- Joins a motor to a propeller shaft, in line, inside a toy submarine's dry tail.
- Datum: the middle of the 0.5 mm gap between the two shaft ends.
- Motor side: 1.0 mm shaft, straight knurl 1.06 over its crests; the motor's face is 9.25 away.
- Propeller side: 0.8 mm end, 3.1 long, knurl 2.6 long and 0.9 over its crests; behind it the shaft is 1.0. A bearing begins 13.8 away.
- On assembly it passes, with the motor, through a 3.4 mm hole.
- Load: 0.62 mN m when stalled, both ways, and about 0.1 N of thrust.
- The two shafts must not be swapped.
- Two per boat, 200,000 a year.

With a 3.4 mm hole to pass, I choose a plain cylinder 3 mm across, which leaves 0.2 mm all round and a wall of about 1 mm round either bore. At 7 mm long it grips each shaft over some 3 mm.

The torque asks little of it. On the thinner end, 0.62 mN m at a 0.4 mm radius is 1.6 N, spread over 2.6 mm of knurl: about 0.24 MPa. Knurls pressed into plastic carry that in both directions, so there is no set screw to unbalance it. Acetal is springy enough to keep its grip on them.

The bores are 0.98 and 0.78 mm, and the motor's shaft can't enter the smaller one. A web of 0.5 mm between them stops both shafts at the right depth and passes the thrust on.

It is injection moulded, with a core pin in each half of a mould that parts at the middle. The ends have lead-ins for pressing.

CAD program (FreeCAD, mm):

```python
"""Coupling. About its middle; a web between the two bores stops both shafts."""

import FreeCAD as App
import Part
from FreeCAD import Vector

LEAD_IN = 0.3
MOTOR_SHAFT_OUT = 9
SHAFT_D = 1
SHAFT_START = 90.5
END_D = 0.8
HUB_BORE = END_D - 0.02
MOTOR_BORE = SHAFT_D - 0.02  # what is pressed on a motor's shaft, whose end has a straight knurl, 1.06 over the crests
COUPLING_D = 3
COUPLING_LENGTH = 7
STERN_MOTOR_X = 81


def revolved(section):
    points = [Vector(x, 0, z) for x, z in section]
    face = Part.Face(Part.makePolygon(points + points[:1]))
    return face.revolve(Vector(0, 0, 0), Vector(0, 0, 1), 360)


end, web = COUPLING_LENGTH / 2, (SHAFT_START - STERN_MOTOR_X - MOTOR_SHAFT_OUT) / 2
fore, aft = ([(COUPLING_D / 2 - 0.06, way * end), (bore / 2 + LEAD_IN, way * end), (bore / 2, way * (end - LEAD_IN)), (bore / 2, way * web), (0, way * web)]
             for way, bore in ((-1, MOTOR_BORE), (1, HUB_BORE)))

result = revolved([*fore[::-1], (COUPLING_D / 2, 0), *aft])
Part.show(result)
```
